- Secures a motor unit in the wrist of an arm prosthesis; removed for service.
- Heights in mm from the unit's front face, toward the hand.
- The aluminium wrist ring round it has a female thread M44 x 1 from -2 to 3.8. At 3.8 it opens into a recess 47 across. A shoulder in it at -4 carries the unit's flange.
- The unit's front face is 42.7 across. Flush in it, on a shoulder of the unit at -7, lies a ball bearing, 37 outside; its fixed outer ring begins at 33.4, and all within that turns.
- A turning shaft, 28 across, passes through. From 6.8 up it carries a bead 38.5 across.
- The piece goes on before the bearing, from the shaft's rear.
- It must hold both the unit and the bearing's outer ring.
- Loads: 230 N pull, 7 N m bending, 3 N m turning either way. The unit has no key; only the clamping keeps it from turning.
- A hook key reaches in from the side, under the bead's edge.
- Sweat. Yearly number 300.

Unit and bearing are drawn to end in one plane, so that a single threaded ring can hold both. A flat ring would be sure to clamp only the unit: the bearing may be 0.12 mm narrower than its nominal 7 mm, and would then have that much play under the lip. Its seat may be another 0.2 mm too deep, at ISO 2768-m. The lip therefore stands 0.5 mm proud of the thread part and reaches into the seat. That step may itself be 0.1 mm short. The lip still always meets the bearing, with at least 0.5 - 0.12 - 0.2 - 0.1 = 0.08 mm left free over the unit's front face, and the ring clamps the bearing and, through its shoulder, the unit.

Brass C360 is chosen because it turns and threads cleanly and does not gall in an aluminium thread that is opened for service. But where sweat gets between brass and bare aluminium, it eats the aluminium, and the ring can seize. The thread is therefore packed with water-resistant grease each time the ring goes in.

The ring is tightened with 10 N m. At a friction of 0.12 it then clamps with about 1.9 kN. Pull and bending together need 230 + 2 x 7000 / 20.8 = 900 N to keep the unit's flange seated all round. With the pull taken off, friction under the flange holds 4.1 N m against turning, and 3 are asked.

The thread part is 3.3 mm long and fills the wrist ring up to its recess. At the bottom a lip 2 mm thick narrows the bore to 34.5 mm. Its lowest 0.5 mm is 36.5 mm across, to enter the bearing's 37 mm seat; 1.5 mm of thickness is left at its root, which carries the whole clamping force. It covers 1 mm of the bearing's outer ring and stays clear of all that turns. Above the lip the bore is 37.5 mm.

Over the thread stands a rim, 41 mm across and 2.4 mm high. It ends at 6.2 mm, 0.6 mm below the turning bead.

Two crossed cuts give the rim four slots, 4 mm wide and 1.5 mm deep. They are open to the outside, so the key finds them from the recess although the bead covers the rim's inner edge.

The part in CadQuery (millimetres):

```python
"""Lock ring. The unit's front face is at z = -5, and z points toward the hand."""

import cadquery as cq

LEAD_IN = 0.3
WRIST_THREAD = (44, 1)
WRIST_BEARING = (25, 37, 7)
WRIST_BEARING_X = -12
COLLAR_D = 38.5

BEARING_FACE = WRIST_BEARING_X + WRIST_BEARING[2]
WRIST_RECESS = -1.2
LOCK_RING_RIM = (41, 1.2)
KEY_SLOT = (4, 1.5)
LIP_STEP = (36.5, 0.5)      # diameter and height: the lip enters the bearing's seat, so that it meets the bearing and not the unit's face
EDGE = 0.5
LIP_EDGE = LIP_STEP[1] / 4

top, (wide, deep) = LOCK_RING_RIM[1], KEY_SLOT
lip_r, thread_r, rim_r = LIP_STEP[0] / 2, WRIST_THREAD[0] / 2, LOCK_RING_RIM[0] / 2
lip_top = BEARING_FACE + LIP_STEP[1]
bore_r, collar_r = (WRIST_BEARING[1] - 2.5) / 2, (COLLAR_D - 1) / 2
seat = BEARING_FACE + 2

# A half section (radius, z) turned about z
section = [
    # outside, from the lip up to the rim
    (lip_r - LIP_EDGE, BEARING_FACE),
    (lip_r, BEARING_FACE + LIP_EDGE),
    (lip_r, lip_top),
    (thread_r - EDGE, lip_top),
    (thread_r, lip_top + EDGE),
    (thread_r, WRIST_RECESS - EDGE),
    (thread_r - EDGE, WRIST_RECESS),
    (rim_r, WRIST_RECESS),
    (rim_r, top - EDGE),
    (rim_r - EDGE, top),
    # stepped bore, back down, with a lead-in at each open mouth
    (collar_r + LEAD_IN, top),
    (collar_r, top - LEAD_IN),
    (collar_r, seat),
    (bore_r, seat),
    (bore_r, BEARING_FACE + LEAD_IN),
    (bore_r + LEAD_IN, BEARING_FACE),
]
ring = cq.Workplane("XZ").polyline(section).close().revolve(360, (0, 0, 0), (0, 1, 0))

key_slot = cq.Workplane("XY", origin=(0, 0, top - deep)).rect(60, wide).extrude(deep)

result = ring.cut(key_slot).cut(key_slot.rotate((0, 0, 0), (0, 0, 1), 90))
```
